Small wooden bellows need a one-way valve over each of five round ports, 2.8 to 4 mm in diameter, in flat, upright board faces. Four of them must open at less than 100 Pa and close by themselves about three times a second, and a wire's tip lifts the fifth; all must seal against 1,200 Pa. The opposite board comes as close as 2 mm, and round each port there is a free area about 20 mm long and 9 mm wide. One design should serve all five ports, which makes 750 a year.

An upright valve gets no help from gravity, so it must be its own spring, and a very weak one. I use PET film, 0.05 thick, cut to 16 by 7 and glued down for 2.5 at its square end. That leaves 10 free to the port's centre.

At 50 Pa a 3 mm port pushes with 0.00035 N. With a stiffness EI of 0.29 N mm², the film lifts 0.00035 x 10³ / (3 x 0.29) = 0.4 mm there, well within the 2 mm of room. Over the largest port the film still overlaps by 1.5 on each side, and at 1,200 Pa it dishes by less than 0.03.

The free end's corners are rounded to 2. A flat outline needs no tool, so the film is simply laser-cut.

CAD program (CadQuery, mm):

```python
"""Flap. Film, glued along its square end, that lies over a port."""

import cadquery as cq

FLAP_L = 16
FLAP_W = 7
FLAP_T = 0.05

result = (
    cq.Workplane("XY")
    .box(FLAP_L, FLAP_W, FLAP_T, centered=(True, True, False))
    .translate((FLAP_W / 2 - FLAP_L / 2, 0, 0))
    .edges("|Z and >X")
    .fillet(2)
)
```
